The turning column of a small crane stands on this foot, which joins it to the slewing ring. About the slew axis, the ring offers twenty M16 threads, 26 mm deep, on a 220 mm circle, and a spigot of 180 mm diameter, 4 mm high; an 80 mm swivel spindle passes up the middle, and the fork that turns it is held by two M8 screws 70 mm ahead and 20 either side. Above stand two 12.7 mm cheeks, inner faces at ±132, running from 148 ahead to 215 behind, with a cross plate at the front; the column tilts on the ring with up to 72 kN m in any direction, the ring tolerates no warped seat, and 150 are built a year.

A thick flat foot is meant to keep the ring true. It is profile-cut from 38.1 mm S355 and welded to the column, and only then is its underside faced by 1.5 mm, recessed and drilled. Done earlier, the welds would pull the seat out of flat.

The worst screw sees 4 × 72 / (20 × 0.22) = 65 kN. Class 12.9 screws tightened to 115 kN keep the joint shut. M16 × 60 screws through the remaining 36.6 mm reach about 23 mm into the ring.

The recess is 180.1 mm wide and 5 mm deep, so the spigot centres the column without touching bottom. The middle hole is 100 mm, 10 mm clear of the spindle all round. The plate stands 13 mm outside the cheeks and 4 mm ahead of them, for their welds. At the sides the cheeks lie only 22 mm outside the screw circle, but the rear screws, which pull hardest under a load ahead, stand up to 115 mm from either cheek. Together the pulling screws bend the foot between the cheeks with 16 kN m. Behind the middle hole stand 165 mm of plate, 40 of them thinned to 31.6 mm by the recess. Their section modulus is 33,000 mm³, which by itself would make 16,000,000 / 33,000 = 485 N/mm², where the steel yields at 345. So the column's designer is asked for a second cross plate, 12.7 mm thick and 140 mm high, welded to foot and cheeks. Its front face meets the foot 130 mm behind the axis, 9 mm clear of the screw heads, and leans back by 45 mm toward its top, past the lower eye of the luffing cylinder. Even with a window 45 mm high for the hoses, foot and plate bent as one beam come down to about 160 N/mm².

That sum flatters the foot, though: the six nearest screws pull 21, 32 and 52 mm ahead of the plate, and the foot there still bends by itself. Left wholly to the plate, without the cheeks' help, they bend it with 2 × (65 × 21 + 58 × 32 + 46 × 52) = 11,200 N m. The 264 mm between the cheeks have a section modulus of 58,900 mm³, which makes 190 N/mm², under the 230 that are two thirds of yield. A foot cut from 31.75 mm plate would reach 280.

The cheeks and the front cross plate are to start 36.6 mm above the ring, and the far cheek's hose hole is to lie 40 mm above the foot. The fork's designer is asked for 6.35 mm plate, so that the fork stays below the spindle's hoses; these are to be laid over the screw heads, which stand 16 mm high.

CAD program (FreeCAD, mm):

```python
"""Column base. Its faced side lies upward."""

from math import cos, radians, sin

import FreeCAD as App
import Part
from FreeCAD import Vector

T38 = 38.1
CLEAR = {3: 3.2, 4: 4.5, 6: 6.6, 8: 9, 10: 11, 12: 13.5, 16: 17.5, 18: 19, 20: 21, 24: 25}
SLEW_TOP = (220, 20)
SLEW_PILOT = 180
SLEW_SPIGOT = 4
PILOT_PLAY = 0.1
FACING = 1.5  # taken off the underside after welding
SWIVEL_HOLE = 100
FORK_SCREWS = [(-70, y) for y in (-20, 20)]
COLUMN_HALF = 132
COLUMN_FRONT = -148
COLUMN_HEEL = 215


def polar(radius, angle):
    return radius * cos(radians(angle)), radius * sin(radians(angle))


def ring_of(pcd, count):
    return [polar(pcd / 2, (k + 0.5) * 360 / count) for k in range(count)]


def oblong(x0, x1, y0, y1, thickness, radius):
    """A flat piece on z = 0 with rounded corners."""
    box = Part.makeBox(x1 - x0, y1 - y0, thickness, Vector(x0, y0, 0))
    return box.makeFillet(radius, [e for e in box.Edges if e.BoundBox.ZLength > thickness / 2])


def posts(diameter, centres, z0, z1):
    return [Part.makeCylinder(diameter / 2, z1 - z0, Vector(x, y, z0)) for x, y in centres]


AXIS = [(0, 0)]


def column_base_blank():
    blank = oblong(COLUMN_FRONT - 4, COLUMN_HEEL, -COLUMN_HALF - 26, COLUMN_HALF + 26, T38 - FACING, 15)
    holes = []
    for diameter, centres in [(SWIVEL_HOLE, AXIS), (CLEAR[16], ring_of(*SLEW_TOP)), (8, FORK_SCREWS)]:
        holes += posts(diameter, centres, -1, T38)
    return blank.cut(holes)


base = column_base_blank()
base = base.cut(posts(SLEW_PILOT + PILOT_PLAY, AXIS, T38 - FACING - SLEW_SPIGOT - 1, T38))

result = base.removeSplitter()
Part.show(result)
```
